- The fixed half of a drone's folding-arm lock. The arm lies in it, and a hand-turned collar closes over both.
- Datum: the arm's axis where it meets the shoulder's outer face. The upright pivot stands 22 mm to one side; everything on that side of the axis must stay free for the arm to swing out.
- Shoulder: a slot 30 mm high at its mouth, narrowing by 0.6 degrees a side, 31 mm deep, reaching 22 mm from the axis on the side away from the pivot. Screws of 2.9 mm enter from above and below, 9 and 23 mm inboard and 17 mm off the axis.
- Arm end: 43.6 mm in diameter, from 7 to 47 mm outboard, with its inner edge bevelled by about 3 mm.
- Collar: internal thread of 5 mm pitch, 49.0 mm bore, 51.8 mm root; then a cone that loses 0.1 mm of radius per millimetre, 48.4 mm across at 37 mm outboard.
- A cable plug of 21 x 10.3 mm passes through.
- Load: 77 N m from the arm's lift, shared with the pivot.
- Wet, outdoors. 8,000 a year.

Only half the circle may be filled, so this is a half shell on a block. The shell's bore is 43.8 mm and its wall 2.3 mm. Its outside carries thread ridges of 5 mm pitch and ends in a cone to match the collar, which presses the shell on to the arm.

Glass-filled nylon is moulded with the draw square to the arm. A half thread then needs no unscrewing core. The ridges stop 7 mm short of the parting plane at their foot and 11 mm at their crest, so their slant doesn't catch. The flange's underside would catch: above and below the block, the hollow inside its rim is up to 1 mm deeper than the plate beside it. A slide drawn inboard must form it, together with the block's top and bottom, which have no draft in the main draw but taper the slide's way. The four pilot holes lie across both draws and are drilled.

The block follows the slot's taper with 0.12 mm of play on each side. It is cored into a channel, which the plug passes, with 3 mm walls above and below. Two solid columns remain where the four screws bite. A flange of 27 mm radius bears on the shoulder's face and spreads the bending. Its opening is a half circle of 11.5 mm radius, which the upright plug enters by only 4.7 mm, so the plug is drawn through while the arm is swung out.

CAD program (FreeCAD, mm):

```python
"""Root socket."""

import FreeCAD as App
import Part
from FreeCAD import Vector
from math import radians, tan

DRAFT = 1
BORE_DRAFT = 0.6
PILOT_D = 2.4
SLOT_H = 15
SLOT_BACK = -22
BLOCK_PLAY = 0.12
SOCKET_SCREWS = [(-9, -17), (-23, -17)]
FLANGE_R = 27
FLANGE_T = 4.3
END_PLATE = 6
PLATE_RECESS = 1.2
SLEEVE_R, SHELL_R, CONE_FROM, SHELL_END, CONE_R = 21.8, 24.2, 37, 43, 23.6
THREAD_PITCH, THREAD_H, THREAD_TIP, THREAD_FROM, THREAD_TURNS = 5, 1.4, 1.2, 10, 3
X = Vector(1, 0, 0)


def slope(angle):
    return tan(radians(angle))


def wire(points):
    return Part.makePolygon(points + points[:1])


def rectangle(x0, x1, z0, z1, y):
    return wire([Vector(x0, y, z0), Vector(x1, y, z0), Vector(x1, y, z1), Vector(x0, y, z1)])


def prism(x0, x1, z0, z1, y, depth, draft=DRAFT):
    """A rectangle extruded towards -y, narrowing by the draft as it goes."""
    by = depth * slope(draft)
    return Part.makeLoft([rectangle(x0, x1, z0, z1, y),
                          rectangle(x0 + by, x1 - by, z0 + by, z1 - by, y - depth)], True, True)


def block(x0, x1, y0, y1, z0, z1):
    return Part.makeBox(x1 - x0, y1 - y0, z1 - z0, Vector(x0, y0, z0))


def spun(profile):
    """A profile of (radius, height) revolved about the x axis."""
    face = Part.Face(wire([Vector(h, r, 0) for r, h in profile]))
    return face.revolve(Vector(0, 0, 0), X, 360)


def helix_turns(profile, pitch, start, turns):
    """A thread's ridge along x: its section of (radius, height) swept one turn at a time."""
    path = Part.Wire(Part.makeHelix(pitch, pitch, profile[0][0]).Edges)
    one = path.makePipeShell([wire([Vector(r, 0, h) for r, h in profile])], True, True)
    along_arm = App.Rotation(Vector(1, 1, 1), 120)  # x to y, y to z, z to x
    return [one.transformed(App.Placement(Vector(start + k * pitch, 0, 0), along_arm).toMatrix())
            for k in range(turns)]


def thread_form(root, tip, tip_width, flank=30):
    """A thread's section between two radii."""
    half = tip_width / 2 + abs(tip - root) * slope(flank)
    return [(root, -half), (tip, -tip_width / 2), (tip, tip_width / 2), (root, half)]


SOCKET_PILOTS = [(PILOT_D / 2, 11, Vector(x, y, k * SLOT_H), Vector(0, 0, -k))
                 for x, y in SOCKET_SCREWS for k in (-1, 1)]


def root_socket_blank():
    """A threaded half shell on a block that fills the back of the shoulder's slot; the flange bears on the shoulder with its rim."""
    bore, drop, rim = SLEEVE_R + 0.1, slope(BORE_DRAFT), FLANGE_R - 2.2
    part = spun([(11.5, PLATE_RECESS - 0.4), (bore - 3, PLATE_RECESS - 0.4), (bore - 0.5, PLATE_RECESS + 0.6),
                 (rim - 1.4, PLATE_RECESS + 0.6), (rim, 0), (FLANGE_R, 0),
                 (FLANGE_R, FLANGE_T - 0.8), (SHELL_R, FLANGE_T), (SHELL_R, CONE_FROM), (CONE_R, SHELL_END),
                 (bore, SHELL_END + 0.1), (bore, END_PLATE + 3.5), (bore - 0.8, END_PLATE + 1.4),
                 (bore - 3, END_PLATE), (11.5, END_PLATE - 0.4)])

    ridges = helix_turns(thread_form(SHELL_R - 0.3, SHELL_R + THREAD_H, THREAD_TIP),
                         THREAD_PITCH, THREAD_FROM, THREAD_TURNS + 1)
    limits = block(0, 60, -40, -5, -SHELL_R + 1, SHELL_R - 1)
    part = part.multiFuse([r.common(limits) for r in ridges]).removeSplitter()

    side = [Vector(u, 0, k * (SLOT_H + u * drop - BLOCK_PLAY)) for u, k in ((2, -1), (2, 1), (-30, 1), (-30, -1))]
    slot_block = Part.Face(wire(side)).extrude(Vector(0, SLOT_BACK + 2 * BLOCK_PLAY, 0))
    back = block(0, 2, -FLANGE_R, SLOT_BACK + 1, -SLOT_H + 1, SLOT_H - 1)
    back = back.common(Part.makeCylinder(FLANGE_R - 0.5, 2, Vector(0, 0, 0), X))
    part = part.multiFuse([slot_block, back]).removeSplitter()

    part = part.cut(block(-40, 60, 0, 40, -40, 40))
    for x0, x1 in ((-34, SOCKET_SCREWS[1][0] - 2.8),
                   (SOCKET_SCREWS[1][0] + 2.8, SOCKET_SCREWS[0][0] - 2.8),
                   (SOCKET_SCREWS[0][0] + 2.8, PLATE_RECESS + 1)):
        part = part.cut(prism(x0, x1, -11.4, 11.4, -13, 6))
    part = part.cut(prism(-34, PLATE_RECESS + 1.3, -11.7, 11.7, 0, 13.5))
    return part.removeSplitter()


result = root_socket_blank()
for hole in SOCKET_PILOTS:
    result = result.cut(Part.makeCylinder(*hole))
result = result.removeSplitter()
Part.show(result)
```
